The rear end of a mobile robot's lower cover, 300 a year. Heights are above the ground, lengths from the robot's middle.

The body is 640 wide, ends 455 behind the middle, and has corners of 85 radius. The front part of the cover meets you on both flanks at 328. A horizontal top plate, its upper face at 188, is welded inside your top edge. Corner lights, 23 high with their tops at 188, wrap each corner and reach 127 from it both ways. The frame's 3 mm floor has its underside at 59 and its rear edge, 236 wide in the middle, at 452; it should back you up when somebody kicks the cover.

In the rear face, centred at 120 high, sits a removable service plate, 300 by 104, with M4 screws at ±140 and ±35. The parts on its back take up 252 by 80 and must pass through. Hands touch the edges, and dust and knocks are normal.

This is a cover, so 1.5 mm DC01 is enough: laser-cut flat in one strip, then rolled to 85 radius at the two corners. At 300 a year there is no case for a drawing tool.

The band goes from 56 to 188, so its lower edge covers the floor plate's. Its inside is 1.5 mm from the floor's rear edge, so a kick near the middle is stopped before the sheet dents far.

The corner lights need the top 23 mm, so the strip is only 109 high round the corners and along both flanks. It keeps its full height only between the lights, over 386 mm of the rear face.

The service opening is 256 by 84 with 6 mm corners. That passes everything on the plate's back and leaves a rim for the plate to lie on. Four 5.4 mm holes in the rim take pressed-in M4 nuts, since 1.5 mm is too thin to tap. The cut edges are brushed to a 0.3 break.

The part in CadQuery (millimetres):

```python
"""Rear skirt."""

import cadquery as cq

BODY_W, BODY_L, BODY_R = 640, 910, 85
SKIRT_Z = 56
BASE_TOP = 188
SKIN = 1.5  # thickness of the cover's sheet
LIGHT_L = 127
LIGHT_H = 23
LIGHT_Z = 165
SERVICE_W = 300
SERVICE_H = 104
SERVICE_Z = 120
SERVICE_SCREW = (140, 35)
CLINCH = {3: (4.2, 6.3, 1.5), 4: (5.4, 7.9, 2), 5: (6.4, 8.7, 2)}  # hole, body, height
EDGE_BREAK = 0.3  # where a hand meets a cut edge; sheets that are too large for the tumbler are brushed at the bench


def four(x, y):
    return [(-x, -y), (x, -y), (-x, y), (x, y)]


def cut_edge(edge):
    """Whether an edge runs along a cut, not across the sheet or along the side of a bend."""
    c = edge.Center()
    beside_bend = (
        abs(abs(c.x) - (BODY_W / 2 - BODY_R)) < 0.01
        or abs(abs(c.y) - (BODY_L / 2 - BODY_R)) < 0.01
    )
    return edge.Length() > 2 * SKIN and not beside_bend


def body_block(inset):
    return (
        cq.Workplane("XY", origin=(0, 0, SKIRT_Z))
        .rect(BODY_W - 2 * inset, BODY_L - 2 * inset)
        .extrude(BASE_TOP - SKIRT_Z)
        .edges("|Z")
        .fillet(BODY_R - inset)
    )


def skirt_band():
    """The skirt all round, less the corner lights. Heights are above the ground."""
    lights = (
        cq.Workplane("XY", origin=(0, 0, LIGHT_Z))
        .pushPoints(four(BODY_W / 2, BODY_L / 2))
        .box(2 * LIGHT_L, 2 * LIGHT_L, LIGHT_H, centered=(True, True, False))
    )
    return body_block(0).cut(body_block(SKIN)).cut(lights)


brushed = True

rear = (
    cq.Workplane("XY", origin=(0, BODY_L / 2 - LIGHT_L, 0))
    .box(2 * BODY_W, 2 * LIGHT_L, 2 * BASE_TOP, centered=(True, False, False))
)
opening = (
    cq.Workplane("XZ", origin=(0, 0, SERVICE_Z))
    .rect(SERVICE_W - 44, SERVICE_H - 20)
    .extrude(-BODY_L)
    .edges("|Y")
    .fillet(6)
)
screws = (
    cq.Workplane("XZ", origin=(0, 0, SERVICE_Z))
    .pushPoints(four(*SERVICE_SCREW))
    .circle(CLINCH[4][0] / 2)
    .extrude(-BODY_L)
)

skirt = skirt_band().intersect(rear).cut(opening)
if brushed:
    skirt = skirt.edges().filter(cut_edge).chamfer(EDGE_BREAK)

result = skirt.cut(screws)
```
